- Upper bearing of the hinge on which a transport drone's rotor arm folds.
- Sits in an 18 mm hole in a 5 mm aluminium plate. Datum: the plate's underside.
- A hardened steel pin, 11.95 mm, passes through upright and is pulled out by hand to remove the arm.
- The arm's hinge boss has a flat top, 26 mm across, 2.25 mm below the datum. It must not rub on the plate.
- At full thrust the pin pushes sideways with 8.9 kN. The arm swings up to 80°, by hand and unloaded.
- Above the plate there is free room; the pin's full diameter reaches 10.5 mm above the datum.
- Outdoors, rain and dust, seldom greased.
- 480 a year.

The load is high and the movement slow and rare, which suits a plain bush. Phosphor bronze slides on a hardened pin with little grease and does not rust. The bush is turned from bar.

The plate alone is too short a bearing. With a 2 mm flange below and a 9 mm body that stands 4 mm out above the plate, the 12 mm bore bears over 10 mm between its lead-ins: 8,900 / (12 × 10) = 74 MPa. Ending flush with the plate would leave 6 mm and 124 MPa.

The 25 mm flange lies between plate and boss, so the arm rubs on bronze, with 0.25 mm of play. It also stops the bush when it is pressed in from below. The body is 18.04 mm for a press fit in the 18 mm hole. Lead-ins of 0.5 mm start the press and guide the pin at both ends.

The model, in build123d:

```python
"""Pivot bush."""

from build123d import *

LEAD_IN = 0.5
PIN_D = 12
BUSH_D, BUSH_L, BUSH_FLANGE_D, BUSH_FLANGE_T, BUSH_PRESS = 18, 9, 25, 2, 0.04


def lead_in(r, z, dr, dz, size=LEAD_IN):
    """The two ends of a chamfer at a corner: first the one on the end face, then the one on the round face."""
    return [(r + dr * size, z), (r, z + dz * size)]


BUSH_R = (BUSH_D + BUSH_PRESS) / 2
BUSH_FLANGE = [*lead_in(PIN_D / 2, -BUSH_FLANGE_T, 1, 1)[::-1], (BUSH_FLANGE_D / 2, -BUSH_FLANGE_T), (BUSH_FLANGE_D / 2, 0), (BUSH_R, 0), (BUSH_R, BUSH_L - LEAD_IN)]
BUSH_PROFILE = [*BUSH_FLANGE, (BUSH_R - LEAD_IN, BUSH_L), *lead_in(PIN_D / 2, BUSH_L, 1, -1)]


def outline(points, radius=0, plane=Plane.XY):
    """A polygon on a plane, with round corners."""
    with BuildSketch(plane) as sketch:
        area = sum(a[0] * b[1] - b[0] * a[1] for a, b in zip(points, [*points[1:], points[0]]))
        Polygon(*(points if area > 0 else points[::-1]), align=None)
        if radius:
            fillet(sketch.vertices(), radius)
    return sketch.sketch


def turned(profile):
    """Revolves (radius, z) points about Z into the piece that is being built."""
    revolve(outline(profile, plane=Plane.XZ), Axis.Z)


with BuildPart() as bush:
    turned(BUSH_PROFILE)

result = bush.part
```
